Please design the part that closes a steering servo from below and keeps its motor pressed up into place. Take the middle of the seam with the case as datum, X along, Z up, in mm.

The case's mouth is 29 x 14 with 1.4 walls. Inside it are rebates 0.6 into the wall and 1.0 high: 19.2 long on both sides, 5.2 at the +X end. The motor's axis is at X 6.3; its end cap, 12 along X and 10 across, lies at Z -3.9, a 4 mm tail boss ends at Z -4.9, and solder tags at Y ±3.5 end at Z -5.4. The can's length varies slightly. Four 1.4 x 22 screws with heads 2.5 wide and 0.8 high enter at X ±12.6, Y ±5.1, their tips at Z 16.7. A soft cable grommet needs the part below the seam of a 5.4 x 2.2 opening centred at Z -0.5 in the -X end.

Nothing may hang below Z -8.9. Dust and grit outside. We build 200,000 servos a year.

The screw tips fix the heads' seats at Z -5.3. With the underside at Z -6.3, steps 1 mm high at the corners hide the 0.8 mm heads.

The floor is 1 mm thick, with its top at Z -5.3, which the solder tags would touch. Two wells 0.4 mm deep give them 0.3 mm of air. A ring round the tail boss centres the motor and stays clear of the end cap.

Two rests hold the end cap up. Each carries a narrow bead that stands 0.04 mm too high and crushes, which takes up small differences in the can's length; a hard ledge would either rattle or hold the seam open. Lips 0.5 mm thick and 0.8 mm high enter the case's rebates with 0.1 mm of play and, where they run, block a straight path for grit.

Moulded in PA6-GF30, the part comes out of a plain two-plate tool, since every feature draws along Z.

The model, in CadQuery:

```python
"""Bottom cover. Origin in the middle of the underside, 6.3 mm below the brief's datum: its Z 0 is Z 6.3 here."""

import math
import cadquery as cq

LENGTH, WIDTH, CORNER_R = 29, 14, 0.4
DRAFT = 0.6
LOWER_SEAM = 6.3
CASE_WALL = 1.4
FLOOR = 1
INSIDE_R = 0.3
ROOM_R = 0.45
EDGE_R, SEAM_BREAK = 0.2, 0.1
FIT, LEAD_IN = 0.1, 0.3  # play a side at moulded lips and pockets, and the chamfer that leads into them
CRUSH = 0.04
SCREW_X = 12.6
SCREW_Y = 5.1
SCREW_CLEAR_D = 1.6
COLUMN_R = 1.75
STEP_R, STEP_H = 1.6, 1  # the corner steps in which the heads lie
MESH_1 = (0.3, 8, 32)
MESH_4 = (0.4, 9, 27)


def centres(mesh):
    module, pinion, wheel = mesh
    return module * (pinion + wheel) / 2


OUTPUT_X = -6.9
MIDDLE_X = OUTPUT_X + centres(MESH_4)
MOTOR_X = MIDDLE_X + centres(MESH_1)
RIB = 0.8
LIP_W, LIP_H, SIDE_LIP, END_LIP = 0.5, 0.8, 19, 5
MOTOR_LENGTH = 15
MOTOR_FACE_Z = 17.4
MOTOR_BOSS_D = 4
END_CAP_Z = MOTOR_FACE_Z - MOTOR_LENGTH
REST_PITCH, REST_L, REST_BEAD = 9, 3, 0.25  # two rests for the end cap, each with a bead that crushes to suit the can's length
TAG_WELL_Y, TAG_WELL_L, TAG_WELL_W, TAG_WELL_DEPTH = 3.9, 3, 2, 0.4
LEAD_Z = 5.8
NOTCH_W = 5.4
NOTCH_H = 2.2
CORNERS = [(sx * SCREW_X, sy * SCREW_Y) for sx in (-1, 1) for sy in (-1, 1)]


def level(z):
    return cq.Workplane("XY", origin=(0, 0, z))


def lean(height):
    """How far a drafted wall moves in over a height."""
    return height * math.tan(math.radians(DRAFT))


def room_outline(wall, boss_r, corner_r=ROOM_R):
    """The inside of the case, between its walls and its screw bosses."""
    x, y = LENGTH / 2 - wall, WIDTH / 2 - wall
    boss_x, boss_y = SCREW_X - boss_r, SCREW_Y - boss_r
    points = [
        (x, -boss_y), (x, boss_y), (boss_x, boss_y),
        (boss_x, y), (-boss_x, y), (-boss_x, boss_y),
        (-x, boss_y), (-x, -boss_y), (-boss_x, -boss_y),
        (-boss_x, -y), (boss_x, -y), (boss_x, -boss_y),
        (x, -boss_y),
    ]
    at_bosses = cq.selectors.BoxSelector(
        (-boss_x - 0.01, -boss_y - 0.01, -1), (boss_x + 0.01, boss_y + 0.01, 1)
    )
    return (
        cq.Sketch()
        .polygon(points)
        .vertices("<X or >X or <Y or >Y")
        .fillet(corner_r)
        .reset()
        .vertices(at_bosses)
        .fillet(boss_r)
        .reset()
    )


def drafted(outline, z, depth):
    """A prism that hangs from a level outline, and narrows by the mould's draft."""
    return level(z).placeSketch(outline).extrude(-depth, taper=DRAFT)


case_outline = cq.Sketch().rect(LENGTH, WIDTH).vertices().fillet(CORNER_R).reset()
cover = (
    drafted(case_outline, LOWER_SEAM, LOWER_SEAM)
    .faces("<Z").edges().fillet(EDGE_R)
    .faces(">Z").edges().chamfer(SEAM_BREAK)
)

# The case's four corners, rounded about the screws
corner_steps = (
    level(0)
    .rarray(2 * (SCREW_X + STEP_R), 2 * (SCREW_Y + STEP_R), 2, 2)
    .box(4 * STEP_R, 4 * STEP_R, STEP_H, centered=(True, True, False))
    .edges("|Z").fillet(STEP_R)
)
cover = cover.cut(corner_steps)

# The room steps in round the corner steps, to leave 0.8 mm of plastic about them
shelf_z = STEP_H + FLOOR - 2 * FIT
upper_room = drafted(room_outline(CASE_WALL, COLUMN_R), LOWER_SEAM, LOWER_SEAM - shelf_z)
lower_room = (
    drafted(
        room_outline(CASE_WALL + lean(LOWER_SEAM - shelf_z), STEP_R + RIB, CORNER_R),
        shelf_z,
        shelf_z - FLOOR,
    )
    .faces("<Z").edges().fillet(INSIDE_R)
)
cover = cover.cut(upper_room).cut(lower_room)

# Ring that centres the motor's tail, which ends clear of the floor
ring_h = END_CAP_Z - REST_BEAD - FIT - FLOOR
ring_r = MOTOR_BOSS_D / 2 + RIB
bore_r = MOTOR_BOSS_D / 2 + FIT
ring = (
    cq.Workplane("XZ", origin=(MOTOR_X, 0, FLOOR))
    .polyline([
        (bore_r, 0),
        (ring_r, 0),
        (ring_r, ring_h),
        (bore_r + LEAD_IN / 2, ring_h),
        (bore_r, ring_h - LEAD_IN),
    ])
    .close()
    .revolve(360, (0, 0, 0), (0, 1, 0))
)
cover = cover.union(ring)

# Two rests that hold the motor up in the case, and wells for its tags and their solder
rest_z = END_CAP_Z - REST_BEAD
bead_h = REST_BEAD + CRUSH
bead_foot = RIB / 2 - FIT
bead_top = bead_foot - bead_h / math.tan(math.radians(55))
for way in (-1, 1):
    rest = (
        cq.Workplane("XZ", origin=(MOTOR_X + way * REST_PITCH / 2, 0, 0))
        .polyline([
            (-RIB / 2, FLOOR),
            (RIB / 2, FLOOR),
            (RIB / 2, rest_z),
            (bead_foot, rest_z),
            (bead_top, rest_z + bead_h),
            (-bead_top, rest_z + bead_h),
            (-bead_foot, rest_z),
            (-RIB / 2, rest_z),
        ])
        .close()
        .extrude(REST_L / 2, both=True)
    )
    cover = cover.union(rest)

tag_wells = (
    level(FLOOR - TAG_WELL_DEPTH)
    .pushPoints([(MOTOR_X, way * TAG_WELL_Y) for way in (-1, 1)])
    .box(TAG_WELL_L, TAG_WELL_W, TAG_WELL_DEPTH, centered=(True, True, False))
    .edges("|Z").fillet(ROOM_R)
)
cover = cover.cut(tag_wells)

# Lips of the lower seam, along both sides and the far end
side_lip_y = WIDTH / 2 - CASE_WALL + LIP_W / 2
lips = (
    level(LOWER_SEAM)
    .pushPoints([(0, -side_lip_y), (0, side_lip_y)])
    .rect(SIDE_LIP, LIP_W)
    .extrude(LIP_H)
    .union(
        level(LOWER_SEAM)
        .center(LENGTH / 2 - CASE_WALL + LIP_W / 2, 0)
        .rect(LIP_W, END_LIP)
        .extrude(LIP_H)
    )
    .faces(">Z").edges().chamfer(LEAD_IN / 2)
)
cover = cover.union(lips)

screw_depth = LOWER_SEAM - STEP_H
for x, y in CORNERS:
    cover = cover.cut(
        cq.Workplane(
            obj=cq.Solid.makeCone(
                SCREW_CLEAR_D / 2,
                SCREW_CLEAR_D / 2 + lean(screw_depth),
                screw_depth,
                cq.Vector(x, y, STEP_H),
                cq.Vector(0, 0, 1),
            )
        )
    )

# The opening for the strain relief, partly in the middle case and partly in the bottom cover
notch = (
    cq.Workplane("XY", origin=(-LENGTH / 2, 0, LEAD_Z))
    .box(CASE_WALL + FIT, NOTCH_W, NOTCH_H, centered=(False, True, True))
    .edges("|X").fillet(CORNER_R)
)
cover = cover.cut(notch)

result = cover
```
